This link plate bolts to a robot's elbow reducer and carries the forearm's bracket. Take the elbow axis as datum, x toward the forearm, z up. The reducer's output is a 46 mm disc with six M5 threads evenly on a 30 mm circle, and a 4 mm dowel hole on the same circle, midway between two of them. It stands 2.5 mm proud of a fixed 63 mm housing. On the plate's other face stand a 9 mm cross plate (M4 at x = 26.5, z = ±14, with a 3 mm dowel at z = 0) and two 8 mm gussets (M4 at x = −22 and 14, z = ±24). A stop pin with a 14 mm shank sits at (21, −36.4), on the reducer's side, and takes 1.6 kN at 10.5 mm from the face. A 4 mm gauge pin passes at (0, −47). Peak torque is 54 N m, and 20 are wanted yearly.

The plate is milled from 6061, 8 mm thick. A recess 1.5 mm deep centres it on the output disc, and a pressed dowel sets its angle. That leaves 1 mm between the plate and the reducer's fixed housing, so the M4 screws on that side are counterbored, with their heads 0.5 mm below the face.

The body is 64 by 60 mm, enough for the gussets and the cross plate. Below it an ear reaches down to z = −54 for the stop pin and the gauge hole. It covers only the side that needs it, from x = −8 to 32, with 7 mm radii. The pin is pressed through the whole thickness. At 1.6 kN it loads the mouth of its hole with about 180 MPa, against some 275 MPa yield, so a much thinner plate would not do.

The model, in build123d:

```python
"""Elbow back plate, drawn flat: the brief's x is x here and its z is y. The elbow axis is the z axis, and the reducer's side lies at z = 0."""

import math
from collections import namedtuple
from build123d import *

Thread = namedtuple("Thread", "pitch hole head sink key")
METRIC = {2: Thread(0.4, 2.4, 3.8, 4.4, 1.5), 2.5: Thread(0.45, 2.9, 4.5, 5, 2), 2.9: Thread(1.3, 3.4, 5.5, 6, 2), 3: Thread(0.5, 3.4, 5.5, 6, 2.5), 4: Thread(0.7, 4.5, 7, 8, 3), 5: Thread(0.8, 5.5, 8.5, 9.5, 4), 6: Thread(1, 6.6, 10, 11, 5)}
COUNTERSINKS = {2.5: 5.7, 3: 6.8}
PRESS, SLIP, LEAD_IN = 0.02, 0.02, 0.3  # dowel holes are reamed so much under and over size; chamfer at every seat
Reducer = namedtuple("Reducer", "size rated peak pitch_d body flange spline length pilot pcd m angles ring rollers roller out out_pcd out_m out_n pin bore hub hub_from hub_to grams")
SIX = (30, 90, 150, 210, 270, 330)
REDUCER_20 = Reducer(20, 40, 82, 50.8, 72, 90, 10, 38, 60, 81, 5, SIX, 12, 29, 4.5, 54, 38, 5, 8, 4, 11, 21, -8, 18.5, 980)
REDUCER_17 = Reducer(17, 24, 54, 43.2, 63, 79, 8, 36, 54, 71, 4, SIX, 12, 25, 4, 46, 30, 5, 6, 4, 8, 18, -3, 16, 680)
RECESS = 1.5
STOP_D = 16
STOP_STEP = 2
J3_DOG_R = 42
J3_DOG_ANGLE = 60
ZERO_D = 4
J3_ZERO = 47
SHOULDER_T = 12
SHOULDER_Y = 30
BACK_L, BACK_H, BACK_T = 64, 60, 8
BACK_EAR_X, BACK_EAR_Z, BACK_EAR_R = -8, -54, 7  # the ear under the back plate carries the stop and the zero hole
FACE_X = 22
FACE_T = 9
FACE_H = 56
FACE_SCREW_Z = 14
RIB_T = 8
RIB_SCREW_XS = (-22, 14)
X, Y, Z, SIDES = Vector(1, 0, 0), Vector(0, 1, 0), Vector(0, 0, 1), (-1, 1)
DOWN = (Align.CENTER, Align.CENTER, Align.MAX)


def at(x, y, z, normal=Z, along=None):
    """A place with its z along normal, and its x along the given direction."""
    return Plane((x, y, z), x_dir=along or (Y if abs(normal.X) > 0.9 else X), z_dir=normal).location


def ring(place, pcd, angles):
    return [place * Rot(0, 0, a) * Pos(pcd / 2, 0) for a in angles]


WORLD, FLIP = Location(), Rot(180, 0, 0)
ARM_Y = SHOULDER_Y + SHOULDER_T + REDUCER_20.length - RECESS
BACK_Y = ARM_Y - REDUCER_17.length + RECESS - BACK_T
BACK_AT = at(0, BACK_Y + BACK_T, 0, -Y)
J3_OUT = at(0, BACK_Y + BACK_T - RECESS, 0, -Y)
Screws = namedtuple("Screws", "m length grip spots kind", defaults=["Screw"])
Pins = namedtuple("Pins", "d length deep spots")  # deep: how far it is pressed in


def output_screws(r, place, length, grip, kind="Screw"):
    return Screws(r.out_m, length, grip, ring(place, r.out_pcd, range(0, 360, 360 // r.out_n)), kind)


def output_pin(r, place):
    """Pressed into the link on the bench, it slips into the output: no press force crosses the rollers."""
    return Pins(r.pin, 2 * r.pin + 2, r.pin + 1, [p * FLIP for p in ring(place, r.out_pcd, [180 / r.out_n])])


J3_DOG = ring(at(0, BACK_Y + BACK_T, 0, Y), 2 * J3_DOG_R, [J3_DOG_ANGLE])
J3_OUT_SCREWS, J3_OUT_PIN = output_screws(REDUCER_17, J3_OUT, 12, 4), output_pin(REDUCER_17, J3_OUT)
FACE_SCREWS = Screws(4, 12, 3.5, [at(FACE_X + FACE_T / 2, BACK_Y, s * FACE_SCREW_Z, Y) for s in SIDES])
FACE_PIN = Pins(3, 8, 4, [at(FACE_X + FACE_T / 2, BACK_Y, 0, Y)])
RIB_BACK_SCREWS = Screws(4, 10, 3.5, [at(x, BACK_Y, s * (FACE_H - RIB_T) / 2, Y) for s in SIDES for x in RIB_SCREW_XS])


def holes(spots, d, depth, start=0):
    with Locations(*[s * Pos(0, 0, start) for s in spots]):
        Cylinder(d / 2, depth, align=DOWN, mode=Mode.SUBTRACT)


def own(place, spots):
    return [place.inverse() * s for s in spots]


def seat(place, spots, d, depth):
    """A bore that centres something, with its lead-in."""
    holes(own(place, spots), d, depth)
    with Locations(*own(place, spots)):
        Cone(d / 2, d / 2 + LEAD_IN, LEAD_IN, align=DOWN, mode=Mode.SUBTRACT)


def clearance(place, screws, sunk=0):
    spots = own(place, screws.spots)
    holes(spots, METRIC[screws.m].hole, screws.grip, screws.grip)
    if sunk:
        holes(spots, METRIC[screws.m].sink, sunk, screws.grip + sunk)
    if screws.kind == "Countersunk screw":
        with Locations(*[s * Pos(0, 0, screws.grip) for s in spots]):
            Cone(1, COUNTERSINKS[screws.m] / 2, COUNTERSINKS[screws.m] / 2 - 1, align=DOWN, mode=Mode.SUBTRACT)


def pressed(place, pins, through=0):
    spots = own(place, pins.spots)
    holes(spots, pins.d - PRESS, through or pins.deep + 0.5)
    if not through:
        holes(spots, pins.d - 0.2, pins.deep + 1.7)


def slipped(place, pins, through=0):
    spots, out = own(place, [s * FLIP for s in pins.spots]), pins.length - pins.deep
    holes(spots, pins.d + SLIP, through or out + 0.5)
    if not through:
        holes(spots, pins.d - 0.2, out + 1.7)


def on_output(place, r, face, screws, pin, thickness, sunk=0):
    """The recess, screw holes and dowel hole by which a link sits on a reducer's output."""
    seat(place, [face * Pos(0, 0, -RECESS) * FLIP], r.out + SLIP, RECESS)
    clearance(place, screws, sunk)
    pressed(place, pin, thickness - RECESS)


def zero_hole(place, spot, thickness):
    holes(own(place, [spot]), ZERO_D + SLIP, thickness)


def outline(*points, plane=Plane.XY, radius=0, round_at=()):
    with BuildSketch(plane) as sketch:
        with BuildLine():
            Polyline(*points, close=True)
        make_face()
        if radius:
            fillet([v for v in sketch.vertices() if any(math.dist((v.X, v.Y), points[k]) < 1e-6 for k in round_at)], radius)
    return sketch.sketch


x, z = BACK_L / 2, BACK_H / 2
with BuildPart() as plate:
    extrude(outline((-x, -z), (BACK_EAR_X, -z), (BACK_EAR_X, BACK_EAR_Z), (x, BACK_EAR_Z), (x, z), (-x, z), radius=BACK_EAR_R, round_at=(1, 2, 3)), amount=BACK_T)
    on_output(BACK_AT, REDUCER_17, J3_OUT, J3_OUT_SCREWS, J3_OUT_PIN, BACK_T, sunk=BACK_T)
    clearance(BACK_AT, FACE_SCREWS, sunk=BACK_T)
    clearance(BACK_AT, RIB_BACK_SCREWS, sunk=BACK_T)
    slipped(BACK_AT, FACE_PIN, BACK_T)
    seat(BACK_AT, J3_DOG, STOP_D - STOP_STEP, BACK_T)
    zero_hole(WORLD, Pos(0, -J3_ZERO, BACK_T), BACK_T)

result = plate.part
```
